A 150 W halogen lamp sits close behind the front wall of its sheet-steel house, where people put their hands. Design a shade that keeps the lamp's direct radiation off that wall and lets fan air rise between the two.

Measure x from the front wall's inner face toward the lamp, and z from the filament's height. The filament is at x = 33 and the lamp's tip at x = 16.5. The house's upright sides are 142 mm apart inside. The console's surface below rises toward the lamp at 12°, from z = −7.5 at x = 6.5 to z = −4.2 at x = 22. The fan's air comes up through an opening in it, 124 mm wide, that starts at x = 2.5. Air slots in one side of the house start at z = 24 and must stay open.

The shade is fitted before the house is closed and painted, and is never removed. Lamp changes must not bend it. One per machine, 200 a year.

The shade stands between lamp tip and wall with air on both sides. A 1 mm plate at x = 7 leaves 6.5 mm for the rising air in front of it and 9 mm to the lamp.

It runs from z = −7 to 38. Seen from the filament, its top edge shades the wall up to about z = 48. Above that the wall is 58 mm from the filament instead of 33 mm, and is struck at a slant, so it gets about (33/58)³ = 0.18 of what it would get opposite the lamp.

Two flanges, bent back toward the lamp, meet the house's sides and are spot-welded there, so the hot plate touches the house only through them. They are 25 mm high and end at z = 22, below the air slots. Above and below the flanges the plate is only 133 mm wide, which keeps its corners clear of the bends.

Steel sheet welds to the house and takes the heat. It is laser cut, bent twice and painted black, except on the flanges, which stay bare for the spot welds.

The model, in CadQuery:

```python
"""Lamp house liner, placed from the machine's datum.

The front wall's inner face is at x = -529, the filament at x = -496 and z = 120, and the house's middle at y = 0.
"""

import cadquery as cq

HOUSE_R = 73
HOUSE_WALL = 2
LINER_X, LINER_Z = (-522, -507), (113, 158)

(face, end), side = LINER_X, HOUSE_R - HOUSE_WALL - 0.5
t = 1  # sheet thickness; face and side lie on the middle of the sheet
low, high = 117, 142


def bent_block(x, half, radius):
    """A block from x to the open end, rounded along its two upright edges at x."""
    return (
        cq.Workplane("XY", origin=(x, 0, low))
        .box(end - x, 2 * half, high - low, centered=(False, True, False))
        .edges("|Z and <X")
        .fillet(radius)
    )


# The folded sheet; the inside radius is one thickness
channel = bent_block(face - t / 2, side + t / 2, 2 * t).cut(
    bent_block(face + t / 2, side - t / 2, t)
)

# The taller face plate
plate = (
    cq.Workplane("YZ", origin=(face - t / 2, 0, sum(LINER_Z) / 2))
    .rect(2 * (side - 4), LINER_Z[1] - LINER_Z[0])
    .extrude(t)
    .edges("|X")
    .fillet(2)
)

result = channel.union(plate)
```
